- The stop key of a toy quadcopter's remote: a forefinger pushes it in to cut all motors. It must work every time and survive a knock on the remote's end.
- Datum: tip of the switch's button at rest; distances run outward along the push.
- Switch: 3.5 mm button, 0.25 mm of travel, 3.2 N. Its axis is 0.3 mm below the key's.
- Guide in the shells: 11.8 mm wide and 5 mm high. Its side ribs end inside at 3.4 mm; the shell's outer face is at about 8.6 mm.
- A stop wall stands at 1.2 mm, notched for the button, to spare the switch in a knock.
- Shell, board and switch together scatter by 0.45 mm.
- Beside the guide, the shell's inner wall slopes inward toward the bottom.
- It is laid in from above before the remote is closed.
- 100,000 a year.

This key must always reach the click before it reaches the stop wall, whatever the scatter. The flange's back rests at 2 mm, which leaves 0.8 mm to the wall: 0.25 mm for the click and at least 0.5 mm beyond, more than the 0.45 mm of scatter. This holds for a straight push. Pressed 5 mm off centre, the key tilts in its play, and with as little as 0.1 mm of scatter one end of the flange meets the wall first: the other end is then caught behind its guide rib, and the button is only 0.17 mm in. The key then rocks about that end and still clicks, but the finger is only 2.2 mm from it and the plunger's edge 6.4 mm, so it takes 3.2 × 6.4 / 2.2, about 9 N. A finger that feels the wall may stop short of that, with the motors still running. The switch must therefore be changed for one of 1.6 N, which clicks there at about 4.7 N. In a hard knock the switch bottoms first and must give by about 0.5 mm more, or 1 mm with the scatter against it, before the wall takes the load; whether it survives that is to be tested.

The body is ABS, 11.4 × 4.6 mm, with 0.2 mm of play on every side. It stands about 4 mm out of the shell, and its face is curved to a 20 mm radius. The flange is 14.4 mm wide and catches behind the guide ribs after 0.4 mm of outward play. Its ends are round, so they clear the sloping wall.

A short plunger, 1.6 × 2.4 mm, passes the notch and meets the button. It stands on a central web between two deep pockets, which keep the outer walls near 1.1 mm. Where the web meets the face, both are about 1.9 mm thick, so a shallow sink is likely up the middle of the face; a matt texture there hides it.

CAD program (CadQuery, mm):

```python
"""End key. Built along z, from its flange to its face: z = 0 is the flange's outer side, 3 mm out from the tip of the switch's button.

END_KEY_TIP, END_KEY_STOP and END_SWITCH_Y are places along the remote, from its middle.
"""

import cadquery as cq

DRAFT = 1
END_KEY_W = 11.4
END_KEY_H = 4.6
END_KEY_TIP = -70.5
END_KEY_STOP, END_SWITCH_Y = -60.5, -56.5


def oblongs(w, l, r, *places):
    return cq.Sketch().push(places or [(0, 0)]).rect(w, l).reset().vertices().fillet(r).reset()


length, reach = END_KEY_STOP - END_KEY_TIP, END_SWITCH_Y - END_KEY_STOP - 1

face = cq.Workplane("XZ", origin=(0, 0, length - 20)).circle(20).extrude(END_KEY_H, both=True)
flange = (
    cq.Workplane("XY", origin=(0, 0, -1))
    .placeSketch(oblongs(END_KEY_W + 3, END_KEY_H, END_KEY_H / 2 - 0.1))  # the flange's round ends clear the shell's sloping wall
    .extrude(1)
)
pockets = (
    cq.Workplane("XY", origin=(0, 0, -1))
    .placeSketch(oblongs(3.7, END_KEY_H - 2.2, 0.4, (2.7, 0), (-2.7, 0)))
    .extrude(length - 0.9, taper=0.6)
)
stem = cq.Workplane("XY", origin=(0, 0, -1)).rect(1.6, 2.4).extrude(-(reach - 1), taper=DRAFT)

key = (
    cq.Workplane("XY")
    .placeSketch(oblongs(END_KEY_W, END_KEY_H, 1))
    .extrude(length, taper=0.6)
    .intersect(face)
    .union(flange)
    .cut(pockets)
    .union(stem)
)

result = key
```
